- Lower wall of a welded box arm, through which a servo motor must come out for service.
- All lengths run from the axis of the frame that the arm carries. Side plates stand 265 mm apart; the root flange is at -660 mm and the end plate at +170. A 45° plate takes off one front corner from +130.
- The motor lies along the arm, 12.5 mm off its centreline toward the side with the cut corner, with a 180 mm square flange. Drawn back off its gearbox it reaches from -485 to -146, shaft included, and is then lowered straight down.
- A 10 mm diaphragm stands across the arm at -250 mm. It arches over the motor's way, 200 mm wide, and its two feet are welded to this plate.
- A sheet cover, 430 x 230 mm, will close the way out, held by eight M5 screws in two rows 210 mm apart.
- The arm bears 6 kN at the axis plus 7.5 kN m in a brake stop. Its sides are 330 mm deep and 10 mm thick.
- Needed: 120 yearly. Dusty shop.

The motor's way out sets this plate. Its flange is 180 mm wide, so the opening is 190 mm, 5 mm clear each side. Lengthways it runs from -515 to -125 mm, which leaves 30 mm behind the drawn-back motor and 21 mm in front of its shaft. It is centred on the motor, 12.5 mm off the arm's middle, so strips of 25 and 50 mm remain beside it.

That is a large hole in a box wall, but the sides can carry the bending without it: 11.5 kN m at the root on two 330 x 10 plates is 32 MPa. The opening's corners are rounded to 15 mm all the same.

The plate is S235, 10 mm thick, laser-cut to 830 x 265 mm, with one front corner cut to suit the 45° plate. Its thickness gives the M5 cover screws two diameters of thread. They sit 10 mm outside the opening's edge, which the narrower strip still has room for. Two of them, at -252 mm, come right under the diaphragm's feet, with the hole's edge 0.8 mm from the weld's root, which can spoil the inner end of their threads. These two are therefore cleaned with a bottoming tap after welding, from below. The feet also shut them above, so their screws may reach no more than 8 mm into the plate. All eight are M5 x 10, which reach just that through the 2 mm cover and still hold in 1.6 diameters of thread. The program notes both at the holes.

CAD program (CadQuery, mm):

```python
"""Drive arm bottom."""

import math
import cadquery as cq

WALL = 10  # plate of the arm
SHIM_T = 3  # fitted shims and insulating plates
COVER_SCREW = 5


def row(count, pitch):
    return [(k - (count - 1) / 2) * pitch for k in range(count)]


def grid(xs, ys, centre=(0, 0)):
    return [(centre[0] + x, centre[1] + y) for x in xs for y in ys]


def rim_of(w, h, inset, across, high, centre=(0, 0)):
    """Screws round the edge of a w x h cover."""
    xs, ys = row(across, (w - 2 * inset) / (across - 1)), row(high, (h - 2 * inset) / (high - 1))
    return grid(xs, (ys[0], ys[-1]), centre) + grid((xs[0], xs[-1]), ys[1:-1], centre)


BEAM_END_W = 300
AXIS_X = 850
PAD_T = 17
ROOT_FLANGE_T = 20
ROOT_X = BEAM_END_W / 2 + PAD_T + SHIM_T + ROOT_FLANGE_T
ARM_OUT = -1  # the way from its inner face to its outer face, along y
ARM_INNER = 1155
ARM_WIDTH = 285
ARM_TIP = 1030
ARM_CORNER = 50
ARM_ROOT = -1310  # middle of its root flange
ARM_MIDDLE = ARM_OUT * (ARM_INNER + ARM_WIDTH / 2)
MOTOR_WAY, MOTOR_WAY_X, MOTOR_COVER = (390, 190), 530, (430, 230)  # a frame motor is drawn back and lowered through its arm's bottom
MOTOR_WAY_CENTRE = (MOTOR_WAY_X - AXIS_X, ARM_ROOT - ARM_MIDDLE)
WINDOW_R = 15
# The two holes at x = -252 end under the diaphragm's feet: clean them with a bottoming tap after welding; their screws reach 8 into the plate at most
ARM_BOTTOM_HOLES = rim_of(*MOTOR_COVER, 10, 4, 2, MOTOR_WAY_CENTRE)


def arm_plan():
    root, tip, half, bevel = ROOT_X - AXIS_X, ARM_TIP - AXIS_X, ARM_WIDTH / 2, WALL * math.sqrt(2)
    return [(x, ARM_OUT * y) for x, y in [(root, WALL - half), (tip - WALL, WALL - half), (tip - WALL, half - ARM_CORNER), (tip - bevel, half - ARM_CORNER),
                                          (tip - ARM_CORNER, half - bevel), (tip - ARM_CORNER, half - WALL), (root, half - WALL)]]


motor_way = (
    cq.Workplane("XY")
    .center(*MOTOR_WAY_CENTRE)
    .rect(*MOTOR_WAY)
    .extrude(WALL)
    .edges("|Z")
    .fillet(WINDOW_R)
)

plate = (
    cq.Workplane("XY")
    .polyline(arm_plan())
    .close()
    .extrude(WALL)
    .cut(motor_way)
    .faces(">Z")
    .workplane(origin=(0, 0, 0))
    .pushPoints(ARM_BOTTOM_HOLES)
    .hole(COVER_SCREW)
)

result = plate
```
